Lower arm of a palletizing robot. Datum: shoulder axis in the machine's middle plane; x rearward, y right, z along the arm (mm).

- Shoulder reducer: flange face at y 200; its 390 case stands 16 proud into the arm; 12 M12 on a 434 circle, 15° off the arm's line.
- Elbow axis: z 1,220. The forearm's hub fills y −100 to 100. Bearings 65 × 100 × 23, cups' backs at y ±120, seals 75 × 90 inboard. Another lever starts at y −192.
- At the shoulder, a 350 hub turns left of y −63.
- Turret buffers strike at 150° (radius 252, y 30 and 80) and 336° (radius 264, y 68 and 110), from x toward z.
- Carries M10 buffers at (−182, ±40, 905), (78, −20, 950), (78, 15, 865).
- 8 mm zeroing pin: x 251, z −67, entering at y 190.
- Peak drive torque 15,000 Nm; 20 kN along the arm at full reach.
- 400 a year, indoors.

The drive sits far to the right and the elbow is central, with another hub on the left. The arm therefore rises as a box between y −41 and 160, then widens left above z 715 into a fork. A hollow iron casting makes that shape in one piece, and 400 a year pay for the pattern.

The box is about 214 × 201 mm with 10 mm walls. Three windows of 130 × 78, front and rear, hold the core. At the lowest, 15,000 Nm has fallen to 11,300; over some 355 cm³ that is about 32 MPa.

The fork leaves 6 mm beside the forearm's hub. Its bearing seats are bored from outside, down to shoulders that carry the cups. No boring head reaches through the fork, so the second ear is bored from a ground plug in the first.

Two dogs on the hub meet the turret's buffers, and bosses thicken the wall behind the arm's own.

CAD program (FreeCAD, mm):

```python
"""Lower arm."""

import math
import FreeCAD as App
import Part
from FreeCAD import Vector

LOWER_ARM = 1220
LEAN = 15
DRAFT = 1.5
BLEND = 8
ROOT = 3
SHOULDER_RING = tuple(range(0, 360, 30))
J2_BODY, J2_FLANGE, J2_LENGTH, J2_Z1 = 195, 235, 120, 104
J2_OUTER = 217
MAIN_BEARING = (65, 100, 23)
MAIN_SEAL = (75, 90)
EAR_GAP = 6
EAR_FLOOR = 14
MAIN_CAP_SCREWS = 64
GAUGE_PIN = 8  # passes through two reamed holes across each axis when it stands at zero, for mastering the encoders
RIGHT_CHEEK = (236, 340)
CHEEK_PLATE = 36
J2_FACE = RIGHT_CHEEK[1] - CHEEK_PLATE
ARM_FLANGE = J2_FACE - J2_Z1
ELBOW_HUB, ELBOW_EARS = (-100, 100), (-186, 166)
ARM_PARTING = 135
X, Y, Z = Vector(1, 0, 0), Vector(0, 1, 0), Vector(0, 0, 1)
METRIC = {6: (1, 5), 10: (1.5, 8.5), 12: (1.75, 10.2)}  # pitch, drill


def polar(radius, angle, centre=(0, 0)):
    return centre[0] + radius * math.cos(math.radians(angle)), centre[1] + radius * math.sin(math.radians(angle))


def ring(radius, angles, centre=(0, 0)):
    return [polar(radius, angle, centre) for angle in angles]


def evenly(count):
    return [(k + 0.5) * 360 / count for k in range(count)]


def at_y(points, y):
    return [Vector(x, y, z) for x, z in points]


def tangent_normal(a, b):
    """The direction in which the tangent from circle a to circle b faces."""
    return math.degrees(math.atan2(b[1] - a[1], b[0] - a[0]) - math.acos((a[2] - b[2]) / math.dist(a[:2], b[:2])))


def outline(*corners):
    """A polygon of corners (x, y) or (x, y, radius), anticlockwise, as the circles in its corners."""
    points = [(corner[0], corner[1], 0) for corner in corners]
    circles = []
    for k, corner in enumerate(corners):
        arrive = tangent_normal(points[k - 1], points[k])
        leave = tangent_normal(points[k], points[(k + 1) % len(points)])
        turn = (leave - arrive + 180) % 360 - 180
        radius = math.copysign(corner[2], turn) if len(corner) == 3 else 0
        centre = polar(-radius / math.cos(math.radians(turn / 2)), arrive + turn / 2, corner)
        circles.append((centre[0], centre[1], radius))
    return circles


def turns(circles):
    """The normal with which a belt arrives at each circle, and the angle it follows it for."""
    normals = [tangent_normal(a, b) for a, b in zip(circles, circles[1:] + circles[:1])]
    return [(normals[k - 1], (normals[k] - normals[k - 1]) % 360 - 360 * (circle[2] < 0)) for k, circle in enumerate(circles)]


def rounds(circles, inset=0, z=0):
    """Start, middle and end of a belt's arc round each circle; a radius of 0 is a sharp corner."""
    arcs = []
    for (x, y, r), (arrive, turn) in zip(circles, turns(circles)):
        if r:
            points = [polar(r - inset, arrive + turn * part, (x, y)) for part in (0, 0.5, 1)]
        else:
            points = [polar(-inset / math.cos(math.radians(turn / 2)), arrive + turn / 2, (x, y))] * 3
        arcs.append([Vector(px, py, z) for px, py in points])
    return arcs


def belt(circles, inset=0, z=0):
    """Tangents and arcs round circles (x, y, radius), anticlockwise; a negative radius is a hollow curve."""
    arcs = rounds(circles, inset, z)
    edges = []
    for k, (x, y, r) in enumerate(circles):
        if r:
            edges.append(Part.Arc(*arcs[k]).toShape())
        edges.append(Part.LineSegment(arcs[k][2], arcs[(k + 1) % len(arcs)][0]).toShape())
    return Part.Face(Part.Wire(edges))


def disc(radius, centre=(0, 0)):
    return [(centre[0], centre[1], radius)]


def tapered(circles, height):
    """A belt, or a single disc, drawn up from z = 0 with a casting's draft."""
    inset = height * math.tan(math.radians(DRAFT))
    if len(circles) == 1:
        x, y, r = circles[0]
        return Part.makeCone(r, r - inset, height, Vector(x, y, 0))
    low, high = rounds(circles), rounds(circles, inset, height)
    faces = [belt(circles), belt(circles, inset, height)]
    for k, ((x, y, r), (arrive, turn)) in enumerate(zip(circles, turns(circles))):
        if r:
            slant = Part.LineSegment(low[k][0], high[k][0]).toShape()
            faces.append(slant.revolve(Vector(x, y, 0), Vector(0, 0, math.copysign(1, turn)), abs(turn)))
        after = (k + 1) % len(circles)
        faces.append(Part.Face(Part.makePolygon([low[k][2], low[after][0], high[after][0], high[k][2], low[k][2]])))
    return Part.Solid(Part.Shell(faces))


def drafted(circles, z0, z1, parting, edge=0):
    """A profile drawn out from the parting to z0 and z1 with a casting's draft; edge rounds the ends."""
    halves = []
    for end in sorted({z0, z1} - {parting}):
        height = abs(end - parting)
        half = tapered(circles, height)
        if edge:
            half = half.makeFillet(edge, [e for e in half.Edges if e.BoundBox.ZMin > height - 0.01])
        if end < parting:
            half = half.mirror(Vector(0, 0, 0), Z)
        halves.append(half.translated(Vector(0, 0, parting)))
    return halves[0].fuse(halves[1]).removeSplitter() if len(halves) == 2 else halves[0]


def slab(circles, y0, y1, parting, edge=0):
    """The same for a side view, drawn out along y."""
    return drafted(circles, -y1, -y0, -parting, edge).rotated(Vector(0, 0, 0), X, 90)


def across(circles, x, length):
    """A profile in y and z, drawn out along x."""
    face = belt(circles)
    face.Placement = App.Placement(Vector(x, 0, 0), App.Rotation(Vector(1, 1, 1), 120))
    return face.extrude(X * length)


def new_edges(body, *parts):
    """The edges of a body which none of its parts had."""
    old = Part.makeCompound([e for part in parts for e in part.Edges])
    found = []
    for e in body.Edges:
        middle = e.valueAt((e.FirstParameter + e.LastParameter) / 2)
        if old.distToShape(Part.Vertex(middle))[0] > 1e-3:
            found.append(e)
    return found


def joined(body, part, radius=0):
    """A body with a part added, and the edges where they meet rounded."""
    whole = body.fuse(part).removeSplitter()
    return whole.makeFillet(radius, new_edges(whole, body, part)) if radius else whole


def limb(profile, plan, edge):
    """A drafted side view, cut to a plan view, with its edges rounded."""
    prism = across(plan, -1500, 3000)
    body = profile.common(prism)
    return body.makeFillet(edge, new_edges(body, profile, prism))


def turned(*profile):
    """A profile of (radius, z) points, revolved about z."""
    points = [Vector(r, 0, z) for r, z in profile]
    return Part.Face(Part.makePolygon(points + points[:1])).revolve(Vector(0, 0, 0), Z, 360)


LEAD_IN = 0.5


def cutter(kind, d, depth):
    r, above = d / 2, 3
    if kind == "seat":
        return turned((0, 0), (r + LEAD_IN, 0), (r, LEAD_IN), (r, depth), (0, depth))
    if kind == "tap":
        pitch, drill = METRIC[d]
        core, deep = drill / 2, depth + 3 * pitch
        return turned((0, -above), (r, -above), (r, depth), (core, depth), (core, deep), (0, deep + 0.6 * core))
    return turned((0, -above), (r, -above), (r, depth), (0, depth + 0.6 * r))


def holes(kind, points, way, d, depth):
    """What the tools take out."""
    tool = cutter(kind, d, depth)
    return [tool.transformed(App.Placement(Vector(point), App.Rotation(Z, way)).toMatrix()) for point in points]


def tooling(points, way, depth):
    """Holes for the screws that hold a casting on the machine's table"""
    return holes("tooling", points, way, 8, depth)


def gauge_hole(point, way, depth):
    return holes("ream", [point], way, GAUGE_PIN, depth)


def grease_way(seat, way, depth):
    """A flush nipple's recess and thread, and the passage behind it"""
    mouth = [seat - way * 4]
    return holes("drill", mouth, way, 12, 3) + holes("tap", mouth, way, 6, 12) + holes("drill", mouth, way, 4, depth)


def ear_cuts(centre, face, hub, capped=True):
    """Seats of a main bearing and its seal in a fork's ear, from outside."""
    toward = math.copysign(1, face - hub)
    floor = hub + toward * (EAR_GAP + EAR_FLOOR)
    way = Y * -toward
    return (holes("seat", at_y([centre], face), way, MAIN_BEARING[1], abs(face - floor)) + holes("seat", at_y([centre], floor), way, MAIN_SEAL[1], EAR_FLOOR)
            + holes("tap", at_y(ring(MAIN_CAP_SCREWS, evenly(6) if capped else [], centre), face), way, 6, 13))


ELBOW = (0, LOWER_ARM)
J2_ZERO = polar(260, 345)
REAR_STOP_ANGLE = 290
REAR_STOP_RADIUS = 264
ARM_SIDE = [(0, 0, 178), (140, 300, -100), (336, 700, -300), (-222, 950, 300), (*ELBOW, 80), (222, 860, 400)]
ARM_PLAN = [(-41, -300), (160, -300), (160, 1400), (-180, 1400), (-180, 905, 90), (-41, 765, 120)]
ARM_ROOM_PLAN = [(-31, -300), (150, -300), (150, 1400), (-170, 1400), (-170, 909, 80), (-31, 769, 130)]
ARM_WALL, ARM_WINDOWS, ARM_WINDOW, ARM_MIDDLE, FORK_ROOT = 10, (300, 510, 720), (130, 78), 60, 1010
ARM_BUFFERS = [(Vector(-182, y, 905), X * -1) for y in (-40, 40)] + [(Vector(78, y, z), X) for y, z in ((-20, 950), (15, 865))]
FORK_TOOLING = [(-50, 1110), (20, 1110)]
EAR_NIPPLE, REAR_DOG = Vector(0, -153, LOWER_ARM + 70), (REAR_STOP_ANGLE + 46, REAR_STOP_ANGLE + 66)  # the dog's ends
ARM_TOOLING = tooling([(112, 192, 236), (76, 192, 260)], Y * -1, 89) + tooling(at_y(FORK_TOOLING, 160), Y * -1, 56) + tooling(at_y(FORK_TOOLING, -180), Y, 76)
ARM_CUTS = (holes("seat", [(0, ARM_FLANGE, 0)], Y * -1, 2 * J2_BODY, J2_LENGTH - J2_Z1 + 2) + holes("tap", at_y(ring(J2_OUTER, [a + LEAN for a in SHOULDER_RING]), ARM_FLANGE), Y * -1, 12, 26)
            + ear_cuts(ELBOW, ELBOW_EARS[1], ELBOW_HUB[1]) + ear_cuts(ELBOW, ELBOW_EARS[0], ELBOW_HUB[0], capped=False))
for point, way in ARM_BUFFERS:
    ARM_CUTS += holes("tap", [point], way * -1, 10, 18)
ARM_CUTS += ARM_TOOLING + grease_way(EAR_NIPPLE, Z * -1, 26) + gauge_hole(at_y([J2_ZERO], 190)[0], Y * -1, 16)


def fork_gap(more=0):
    y0, y1 = ELBOW_HUB[0] - EAR_GAP - more, ELBOW_HUB[1] + EAR_GAP + more
    z0, z1, radius = FORK_ROOT - more, 1400, 45 + more
    return across(outline((y0, z0, radius), (y1, z0, radius), (y1, z1, radius), (y0, z1, radius)), -260, 420)


def lower_arm_body():
    body = limb(slab(ARM_SIDE, -200, 180, ARM_PARTING), outline(*ARM_PLAN), 18)
    body = joined(body, slab(disc(207), -45, 150, ARM_PARTING, 14), BLEND)  # hub
    body = joined(body, slab(disc(J2_FLANGE + 2), ARM_PARTING, ARM_FLANGE, ARM_PARTING))
    body = joined(body, slab(outline(polar(190, 150), polar(190, 118), (*polar(262, 128), 8), (*polar(275, 150), 8)), -22, 190, ARM_PARTING, 5))  # meets the buffers 2 degrees past the range
    body = joined(body, slab(outline((0, 190), (135, 140), (135, 255, 10), (0, 305, 10)), 105, 192, ARM_PARTING, 6))  # pad on the hub's back
    body = joined(body, slab(disc(76, ELBOW), 150, ELBOW_EARS[1], 150), ROOT)
    body = joined(body, slab(disc(68, ELBOW), ELBOW_EARS[0], -170, -170), ROOT)
    body = joined(body, slab(outline(*ring(190, REAR_DOG[::-1]), *((*corner, 4) for corner in ring(REAR_STOP_RADIUS + 22, REAR_DOG))), 48, 190, ARM_PARTING))  # meets the rear buffers 2 degrees past the range
    for point, way in ARM_BUFFERS:
        body = joined(body, Part.makeCone(32, 22, 22, point - way * 22, way))
    return body.cut(fork_gap()).removeSplitter()


def lower_arm_room():
    side = [(x, y, r - ARM_WALL) for x, y, r in ARM_SIDE]
    room = limb(slab(side, -200, 180, ARM_PARTING), outline(*ARM_ROOM_PLAN), 9)
    room = room.common(Part.makeBox(1000, 1000, LOWER_ARM - 85 + 300, Vector(-500, -500, -300)))
    room = room.cut(fork_gap(14))
    for point, way in ARM_BUFFERS:
        room = room.cut(Part.makeCone(16, 24, 34, point - way * 34, way))
    room = room.fuse(slab(disc(J2_BODY - 3), -35, ARM_FLANGE + 10, ARM_PARTING, 8))
    length, width = ARM_WINDOW
    reach = (length - width) / 2
    for z in ARM_WINDOWS:
        room = room.fuse(across([(ARM_MIDDLE, z - reach, width / 2), (ARM_MIDDLE, z + reach, width / 2)], -200, 270))
    return room.removeSplitter()


arm = lower_arm_body()
arm = arm.cut(lower_arm_room())
arm = arm.cut(ARM_CUTS)

result = arm.removeSplitter()
Part.show(result)
```
